- Top of a robot's frame; carries neck, arm drives and screen. 200 a year.
- Datum: neck axis; x sideways, y rearward.
- Four posts below, M5, at (±105, -55) and (±80, 70).
- Neck housing on top: 38 spigot, four M4 on a 48 circle.
- Under each side: a bearing block, x 165 to 203 and 48 wide, four M5 on a 20 square about x 184; a motor bracket, M4 at (99, ±14); a sensor, M3 at (151, ±7).
- Pan motor on top, shaft down, behind the neck: 22 spigot, M3 on a 31 square, belt centres 87.9. It must slide 5.5 inward and 1.5 outward.
- Screen bracket: M5 at x ±13 and ±58, y -55.
- Cable bundles pass on both sides of the neck.
- The skin leaves about 210 each side.
- Worst load: 100 N sideways at a hand, 408 below the tops of the posts.

Everything mounts flat on one level, so this is a flat laser-cut plate, with the small holes drilled in a jig. The thickness comes from the arm. A 100 N pull 408 below makes 41 N m, which crosses the wing between bearing block and posts. Beside the block the wing is about 111 wide. At 4 mm that gives 41,000 / 296 = 138 MPa, about half of what 6061-T6 bears. At 3 mm it would be about 245 MPa, too close to its yield point.

The outline therefore stays broad from the posts out to the blocks and only then narrows to the block's 48. At the rear it runs out to back the pan motor.

The motor's pilot and its four screws sit in parallel slots with 7 mm of travel, so the belt can be laid on and then tightened. Two 24 mm holes at (±58, 48) pass the cables, with room for grommets.

The model, in FreeCAD:

```python
"""Shoulder plate."""

import math
import FreeCAD as App
import Part
from FreeCAD import Vector


def grid(dx, dy, x=0, y=0):
    return [(x + i * dx / 2, y + j * dy / 2) for i in (1, -1) for j in (1, -1)]


def paired(*points):
    """Each point and its mirror image in x."""
    return [(side * x, *rest) for x, *rest in points for side in (1, -1)]


def ring_of(d, *angles):
    return [(d / 2 * math.cos(math.radians(a)), d / 2 * math.sin(math.radians(a))) for a in angles]


CLEAR = {3: 3.4, 4: 4.5, 5: 5.5, 6: 6.6}  # clearance holes
FRONT_POST, REAR_POST = (105, -55), (80, 70)
POSTS = paired(FRONT_POST, REAR_POST)
TOP_T = 4
TOP_WING = (176, 52)
SCREEN_SCREWS = paired((58, -55), (13, -55))
MOTOR_PITCH = 31
MOTOR_PILOT = 22
MOTOR_BRACKET_SCREWS = [(99, 14), (99, -14)]
HOME_DISC_X = (149, 160)
RING_MAGNET = (32, 4)
BLOCK_X = (165, 203)
BLOCK_W = 48
BLOCK_SCREWS = grid(20, 20, 184)
HALL_PITCH = 14
HOUSING_PILOT = (38, 3)
HOUSING_SCREWS = ring_of(48, 45, 135, 225, 315)
BELT_PITCH = 3
BELT_TEETH = 100
PULLEY_TEETH = (60, 20)
PULLEY_R = [n * BELT_PITCH / (2 * math.pi) for n in PULLEY_TEETH]
BELT_SPAN = BELT_PITCH * BELT_TEETH - math.pi * sum(PULLEY_R)
PAN_MOTOR_Y = (BELT_SPAN + math.sqrt(BELT_SPAN**2 - 8 * (PULLEY_R[0] - PULLEY_R[1]) ** 2)) / 4
BELT_SLACK, BELT_TAKE_UP = 5.5, 1.5  # the motor slides so far in, for the belt to pass the pulley's flange, and so far out
TOP_CABLE_HOLES, TOP_CABLE_D = paired((58, 48)), 24


def holes(points, d):
    return [Part.makeCylinder(d / 2, TOP_T, Vector(x, y, 0)) for x, y in points]


def slots(points, d):
    shapes = []
    for x, y in points:
        r, low, high = d / 2, y - BELT_SLACK, y + BELT_TAKE_UP
        a, b = Vector(x + r, low, 0), Vector(x + r, high, 0)
        c, e = Vector(x - r, high, 0), Vector(x - r, low, 0)
        outline = Part.Wire([
            Part.LineSegment(a, b).toShape(),
            Part.Arc(b, Vector(x, high + r, 0), c).toShape(),
            Part.LineSegment(c, e).toShape(),
            Part.Arc(e, Vector(x, low - r, 0), a).toShape(),
        ])
        shapes.append(Part.Face(outline).extrude(Vector(0, 0, TOP_T)))
    return shapes


def both_shoulders(points):
    return [*points, *[(-x, -y) for x, y in points]]


HALL_SCREWS = [(HOME_DISC_X[0] + RING_MAGNET[1] / 2, side * HALL_PITCH / 2) for side in (1, -1)]
PAN_MOTOR_SCREWS = grid(MOTOR_PITCH, MOTOR_PITCH, 0, PAN_MOTOR_Y)

edge = [(FRONT_POST[0] + 14, FRONT_POST[1] - 13), (TOP_WING[0], -TOP_WING[1]), (BLOCK_X[1], -BLOCK_W / 2), (BLOCK_X[1], BLOCK_W / 2), TOP_WING, (REAR_POST[0] + 14, REAR_POST[1] + 13), (26, round(PAN_MOTOR_Y) + 27)]
corners = [Vector(x, y, 0) for x, y in [*edge, *[(-x, y) for x, y in edge[::-1]]]]
plate = Part.Face(Part.makePolygon([*corners, corners[0]])).extrude(Vector(0, 0, TOP_T))
plate = plate.makeFillet(8, [e for e in plate.Edges if abs(e.Vertexes[0].Z - e.Vertexes[-1].Z) > TOP_T / 2])

plate = plate.cut([
    *holes([*POSTS, *SCREEN_SCREWS, *both_shoulders(BLOCK_SCREWS)], CLEAR[5]),
    *holes([*HOUSING_SCREWS, *both_shoulders(MOTOR_BRACKET_SCREWS)], CLEAR[4]),
    *holes(both_shoulders(HALL_SCREWS), CLEAR[3]),
    *holes([(0, 0)], HOUSING_PILOT[0] + 0.3),
    *holes(TOP_CABLE_HOLES, TOP_CABLE_D),
    # the motor slides to take the belt and to tighten it
    *slots([(0, PAN_MOTOR_Y)], MOTOR_PILOT + 2),
    *slots(PAN_MOTOR_SCREWS, CLEAR[3]),
])

result = plate
Part.show(result)
```
